A tread grips the floor on each small roller of a 60 mm omni wheel, and a year's robots use 1,500. It surrounds a brass sleeve 4 mm across and 19.9 mm long, whose axis lies 23.5 mm from the wheel's axle and whose ends rub on the wheel's arms, in a notch that leaves 7.1 mm of radius toward the axle. Ten rollers in two staggered rows take turns every 36 degrees and should hand over without a bump on smooth indoor floors, while a single one may bear 70 N.

The wheel rolls smoothly only if every tread is a piece of the same 60 mm circle. So its outline is an arc of 30 mm radius about the axle, which makes it 13 mm thick in the middle and just under 10 mm at the ends.

For a turn of 36 degrees the arc must reach 18 degrees each way, or 9.3 mm. I make the tread 19.4 mm long. With its ends rounded by 0.8 mm the true arc reaches 17.8 degrees, and the rest drops by only about 0.01 mm.

That length also leaves 0.25 mm of sleeve bare at either end, so brass takes the end thrust and the rubber doesn't drag on the arms.

I choose NBR of 80 Shore A, hard enough not to flatten much under a hand's weight. It is cured in a mould round the primed sleeve, which bonds it. The mould parts at the thickest section, so both halves draw freely, and 1,500 a year pay for it.

CAD program (OpenSCAD, mm):

```openscad
// Roller tread.

$fn = 96;

WHEEL_R = 30;
ROLLER_D = 13;
ROLLER_L = 19.4;
ROLLER_EDGE = 0.8;
SLEEVE_D = 4;
PIN_R = WHEEL_R - ROLLER_D / 2;
eps = 0.01;

module barrel() {
    intersection() {
        translate([-PIN_R, 0])
            circle(r = WHEEL_R, $fn = 360); // the tread is an arc of the wheel's own circle
        square([2 * ROLLER_D, ROLLER_L], center = true);
    }
}

module section() {
    intersection() {
        offset(r = ROLLER_EDGE) offset(delta = -ROLLER_EDGE) barrel();
        // only the outer corners are rounded; the bore keeps its sharp edges
        translate([SLEEVE_D / 2, -ROLLER_L / 2 - eps])
            square([ROLLER_D, ROLLER_L + 2 * eps]);
    }
}

rotate_extrude() section();
```
